Electricians lift this lid on site to connect a servo motor, and may put it back any way round. It closes a cast box whose rim is 105 mm square. The mouth is 92.5 by 90 mm with 10 mm corner radii: three of its sides stand 45 mm from the rim's middle, and the fourth, above the cable entries, 47.5 mm. Four M3 threads, 8 mm deep, stand on a 94 mm square. A sponge gasket, 2 mm thick, 90 mm square inside and 99 outside with 16 mm outer corner radii, goes between them; it seals when squeezed to 1.35 mm and should stay with the lid. The lid must be earthed through the box, and shed coolant. There is 20 mm of free height above the rim, and we need 3,000 a year.

The lid is a thin plate with a lip and a channel, all open to one side, so it is die-cast in A380 and only its screw holes are machined.

A channel 1.35 mm deep takes the gasket, which is glued in so that it stays with the lid. The land outside it bears on the box's rim, so tightening can't crush the sponge. This land stays free of paint and earths the lid.

The channel is 100.2 mm square with 16.8 mm corners, which gives the gasket a little play and leaves 0.9 mm of metal beside the screw holes. That is the tightest spot of the piece. On the mouth's wider side the gasket still covers 2 mm of the rim, and 1.7 mm at the corners.

A lip 2.5 mm high enters the mouth and places the lid before the screws are in. With its draft it has 0.6 mm of play at the rim on three sides. Toward the mouth's wider side it has 3.1 mm, so in that direction the lid is lined up with the screw holes by hand. Lip, channel and holes are square and centred, so all four positions fit.

Outside it is 107 mm square and overhangs the rim by 1 mm, so drips fall clear of the joint. It is 4.7 mm thick for the countersunk M3 heads, and hollowed to 2.5 mm in the middle.

The model, in CadQuery:

```python
"""Lid."""

import cadquery as cq

DRAFT_IN = 2
CLEAR = {3: 3.4, 4: 4.5, 6: 6.6}
SINK = {3: 6.8, 4: 9}
LID_W, LID_T, LID_EDGE_R, LID_SCREW_PITCH = 107, 4.7, 1.5, 94
SPONGE_GAP = 1.35
LID_CHANNEL_W = 5.1
LID_CHANNEL_R = 16.8
ROOM = 90
ROOM_R = 10
LIP_PLAY, LIP_T, LIP_H, LID_RECESS = 0.4, 2.2, 2.5, 2.2


def rounded_square(width, radius):
    return cq.Sketch().rect(width, width).vertices().fillet(radius)


def mouth(offset, radius=None):
    """The centred 90 mm square of the box's mouth, without its wider side, grown by an offset; its corners grow with it unless they have a radius of their own."""
    return rounded_square(ROOM + 2 * offset, radius or ROOM_R + offset)


def level(z):
    """Selects the edges that lie at a height."""
    return cq.selectors.BoxSelector((-LID_W, -LID_W, z - 0.01), (LID_W, LID_W, z + 0.01))


def lid_casting():
    lid = (
        cq.Workplane("XY")
        .placeSketch(rounded_square(LID_W, (LID_W - LID_SCREW_PITCH) / 2))
        .extrude(LID_T, taper=1.5 * DRAFT_IN)
        .faces(">Z")
        .edges()
        .fillet(LID_EDGE_R)
    )
    # a channel for the gasket
    channel = (
        cq.Workplane("XY")
        .placeSketch(mouth(LID_CHANNEL_W, LID_CHANNEL_R))
        .extrude(SPONGE_GAP, taper=4 * DRAFT_IN)
    )
    # a lip finds the box's mouth
    lip = (
        cq.Workplane("YX", origin=(0, 0, SPONGE_GAP))
        .placeSketch(mouth(-LIP_PLAY))
        .extrude(SPONGE_GAP + LIP_H, taper=4 * DRAFT_IN)
    )
    recess = (
        cq.Workplane("XY", origin=(0, 0, -LIP_H))
        .placeSketch(mouth(-LIP_PLAY - LIP_T))
        .extrude(LIP_H + LID_RECESS, taper=4 * DRAFT_IN)
    )
    lid = lid.cut(channel).union(lip).cut(recess)
    lid = lid.edges(level(LID_RECESS)).fillet(1)
    return lid.edges(level(SPONGE_GAP)).fillet(0.35)


result = (
    lid_casting()
    .faces(">Z")
    .workplane(origin=(0, 0, LID_T))
    .rarray(LID_SCREW_PITCH, LID_SCREW_PITCH, 2, 2)
    .cskHole(CLEAR[3], SINK[3], 90)
)
```
